A toothed-belt drive is tightened by an M3 screw that draws a sliding idler block along a flat bed, and this part is the fixed point the screw pulls from, with up to 420 N. Measured from the idler's axis, the block ends at 34 mm and has its M3 thread 7 mm above the bed; the bed offers two M4 threads at 42 mm, 6.5 mm each side of the centre line. In the tightest of the four drives in each machine a wall stands at 47 mm, open only for the screw head and its key, and a carriage passes 28 mm above the bed, with its guide blocks 12 mm from the centre line on each side; 1,200 are needed a year.

The part only has to stand firm between the idler block and the wall, so I make it a plain milled block of 6061, 8 x 22 x 12 mm. It reaches from 38 to 46 mm: 4 mm is left for drawing the idler block, and 1 mm to the wall. Across the bed it reaches 11 mm each side of the centre line, which leaves 1 mm to the guide blocks.

The 8 mm width just carries the 7 mm heads of the M4 screws, which go down through 4.5 mm holes. The tension screw crosses between them in a 3.4 mm hole, 7 mm up, with about 2.5 mm of metal on each side.

The pull tries to tip the block over its inner edge, 4 mm from the screw line. That loads the screws with 420 x 7 / 4 = 735 N, or about 370 N each, which M4 bears easily. All holes are plain, so the piece needs no tapping, only one cross drilling.

The part in FreeCAD (millimetres):

```python
"""Tension anchor. The origin lies on the bed, midway between the two M4 threads and 42 mm from the idler's axis; x points away from the idler, z up from the bed."""

import FreeCAD as App
import Part
from FreeCAD import Vector

CLEAR = {2: 2.4, 3: 3.4, 4: 4.5, 5: 5.5, 6: 6.6}
TENSION_H = 12
TENSION_Z = 7
TENSION_ROWS = (-6.5, 6.5)


def make_tension_anchor():
    anchor = Part.makeBox(8, 22, TENSION_H, Vector(-4, -11, 0))
    corners = [e for e in anchor.Edges if e.BoundBox.ZLength > TENSION_H / 2]
    anchor = anchor.makeFillet(1, corners)
    holes = [Part.makeCylinder(CLEAR[4] / 2, TENSION_H, Vector(0, y, 0)) for y in TENSION_ROWS]
    holes.append(Part.makeCylinder(CLEAR[3] / 2, 8, Vector(4, 0, TENSION_Z), Vector(-1, 0, 0)))
    return anchor.cut(holes)


result = make_tension_anchor()
Part.show(result)
```
